An open-topped electronics box on a robot has long side walls of 1.2 mm sheet. They need holding at the right distance halfway along, near the top.

- The walls' inner faces are 367.6 mm apart.
- Each wall has one hole for an M5 screw, 10 mm below its upper edge. Take the axis between the two holes as datum.
- The wall's folded lip passes 8.8 mm above the axis.
- The battery is lifted out past the part; its way starts 13 mm to one side of the axis.
- If the robot rolls over, its whole weight of 324 N may rest on one wall's edge.
- The box is dry and fairly clean inside.
- Two are needed a year.

This is a strut with one screw at each end. Bar sawn to length does the job, with no bends or brackets.

I use 6061-T6, 8 mm square and 367.6 mm long. It buckles at π² x 69,000 x 341 / 367.6² = 1.7 kN, over five times the 324 N. The section also leaves 1.5 mm of metal around an M5 thread. It clears the lip by 4.8 mm and the battery's way by 9 mm.

Both ends are tapped M5, 10 mm deep, which takes an 8 mm screw through the thin wall without bottoming. The sawn faces meet the walls squarely and set their distance. There are no other holes, so the bar fits either way round.

CAD program (build123d, mm):

```python
"""Box strut."""

from build123d import *

PITCH = {2: 0.4, 2.5: 0.45, 3: 0.5, 4: 0.7, 5: 0.8, 6: 1, 8: 1.25}
HULL_Y = 185
BOX_T = 1.2
STRUT = 8
DOWN = (Align.CENTER, Align.CENTER, Align.MAX)
CUT = Mode.SUBTRACT


def frame(origin, z, x=None):
    return Plane(origin=origin, x_dir=x, z_dir=z).location


def tapped(d, depth):
    """A blind tapped hole at each of the current places."""
    Cylinder(d / 2, depth, align=DOWN, mode=CUT)
    Cylinder((d - PITCH[d]) / 2, depth + 3 * PITCH[d], align=DOWN, mode=CUT)


def drilled(d, depth):
    Cylinder(d / 2, depth, align=DOWN, mode=CUT)


length = 2 * (HULL_Y - BOX_T)
holes = ()
size = STRUT

with BuildPart() as bar:
    Box(size, length, size)
    with Locations(*[frame((0, s * length / 2, 0), (0, s, 0)) for s in (-1, 1)]):
        tapped(5, 10)
    for y in holes:
        with Locations((0, y, size / 2)):
            drilled(4, size)

result = bar.part
```
